The last intermediate gear of a micro servo bears the highest tooth force in the train. Measure heights in mm from the underside of its wheel.

1. An 8-tooth pinion (module 0.35, 20°, profile shift +0.35) drives it from 6.3 away, between -0.2 and 2.25. Ratio 3.5:1; 18 N at stall.
2. It drives a 20-tooth wheel (module 0.5, 22.5°, profile shift -0.25) on the opposite side, 7.0 away, between 2.35 and 5.75. Ratio 2.5:1; 40 N at stall.
3. The driven wheel's hub, 3.5 in diameter, runs down past this gear.
4. Bearing: fixed steel pin, 1.2 diameter. The gear rests on another gear's 3.7 mm pinion, which turns at a different speed.
5. Housing: a 5.4 mm bore round the upper teeth, closed at 6.0.
6. 230 rpm, greased, humid air. 100,000 a year.

Forty newtons on eight small teeth call for a stiff, strong plastic. PA6-GF30 is injection moulded in one piece, wheel and pinion together, so no joint has to pass the torque.

The ratio gives a wheel of 28 teeth, 10.15 mm over the tips and 2.2 mm thick. It passes the neighbour's hub with about 0.15 mm to spare. The pinion of module 0.5 is 5.15 mm over its tips and clears the housing bore. It reaches from the wheel to 5.9 mm, past the full face of the driven wheel, and leaves 0.1 mm under the housing.

The 1.23 mm bore runs the whole height, which spreads the load along the pin, and leaves about 0.95 mm of plastic under the tooth roots.

Three sunk gate marks lie on a radius of 2.5 mm. Their inner edges are at 1.9 mm, just outside the turning pinion on which the gear rests.

CAD program (FreeCAD, mm):

```python
"""Third gear."""

import FreeCAD as App
import Part
from FreeCAD import Vector
from math import acos, atan, cos, hypot, pi, radians, sin, tan

STAGES = [  # module, pinion teeth, wheel teeth, pressure angle, profile shift, addenda of pinion and wheel, backlash
    (0.2, 9, 45, 20, 0.5, (0.85, 1.0), 0.03),
    (0.35, 8, 28, 20, 0.35, (0.9, 0.85), 0.04),
    (0.35, 8, 28, 20, 0.35, (0.9, 0.85), 0.04),
    (0.5, 8, 20, 22.5, 0.25, (0.9, 0.85), 0.05),
]
FILLET_RISE = 0.2  # of the module: a root fillet begins so far above the reach of the mate's tips
CENTRES = [module * (pinion + wheel) / 2 for module, pinion, wheel, *_ in STAGES]
LEAD_IN = 0.3
PIN_D = 1.2
FUNNEL_ANGLE = 120
Z_GEAR_3 = (23.3, 25.5, 29.2)
GEAR_BORE = 1.23  # cored by a ground pin in the insert that forms the teeth
GATES, GATE_CIRCLE_R, DIMPLE_D, DIMPLE_DEPTH = 3, 2.5, 1.2, 0.45  # gate marks lie sunk in a wheel's underside


def polar(radius, angle):
    return Vector(radius * cos(angle), radius * sin(angle), 0)


def spline(points):
    curve = Part.BSplineCurve()
    curve.interpolate(points)
    return curve.toShape()


def tip_radius(stage, pinion):
    module, small, large, _, shift, addenda, _ = STAGES[stage]
    return module * (small / 2 + shift + addenda[0] if pinion else large / 2 - shift + addenda[1])


def teeth(stage, pinion, mesh_angle):
    """Involute outline of a stage's pinion or wheel, with full round roots. A pinion turns a tooth toward mesh_angle, a wheel a gap."""
    module, small, large, pressure_angle, shift, _, backlash = STAGES[stage]
    count, shift, thinned = (small, shift, backlash) if pinion else (large, -shift, 0)
    alpha, pitch, step = radians(pressure_angle), module * count / 2, 2 * pi / count
    base, tip = pitch * cos(alpha), tip_radius(stage, pinion)
    half_at_base = (module * (pi / 2 + 2 * shift * tan(alpha)) - thinned) / (2 * pitch) + tan(alpha) - alpha
    foot = max(base, CENTRES[stage] - tip_radius(stage, not pinion) + FILLET_RISE * module)
    first_roll, last_roll = tan(acos(base / foot)), tan(acos(base / tip))
    rolls = [first_roll + (last_roll - first_roll) * k / 4 for k in range(5)]
    flank = [(base * hypot(1, roll), half_at_base - roll + atan(roll)) for roll in rolls]
    # the root's arc is tangent to both flanks
    to_centre = first_roll + step / 2 - half_at_base
    root = base * (1 / cos(to_centre) - tan(to_centre) + first_roll)
    first = radians(mesh_angle) + (0 if pinion else step / 2)
    edges = []
    for middle in (first + k * step for k in range(count)):
        rising = [polar(r, middle - half) for r, half in flank]
        falling = [polar(r, middle + half) for r, half in reversed(flank)]
        next_foot = polar(foot, middle + step - flank[0][1])
        edges += [spline(rising), Part.Arc(rising[-1], polar(tip, middle), falling[0]).toShape(),
                  spline(falling), Part.Arc(falling[-1], polar(root, middle + step / 2), next_foot).toShape()]
    return Part.Face(Part.Wire(edges))


stage = 2
heights = Z_GEAR_3
wheel_mesh = -90
pinion_mesh = 90

bottom, wheel_top, top = heights
wheel = teeth(stage, False, wheel_mesh).extrude(Vector(0, 0, wheel_top - bottom))
pinion = teeth(stage + 1, True, pinion_mesh).extrude(Vector(0, 0, top - wheel_top))
gear = wheel.fuse(pinion.translated(Vector(0, 0, wheel_top - bottom))).removeSplitter()

for k in range(GATES):
    centre = polar(GATE_CIRCLE_R, radians(90 + k * 360 / GATES))
    gear = gear.cut(Part.makeCylinder(DIMPLE_D / 2, DIMPLE_DEPTH, centre))

funnel_r = PIN_D / 2 + LEAD_IN
gear = gear.cut(Part.makeCylinder(GEAR_BORE / 2, top - bottom))
gear = gear.cut(Part.makeCone(funnel_r, 0, funnel_r / tan(radians(FUNNEL_ANGLE / 2))))

result = gear
Part.show(result)
```
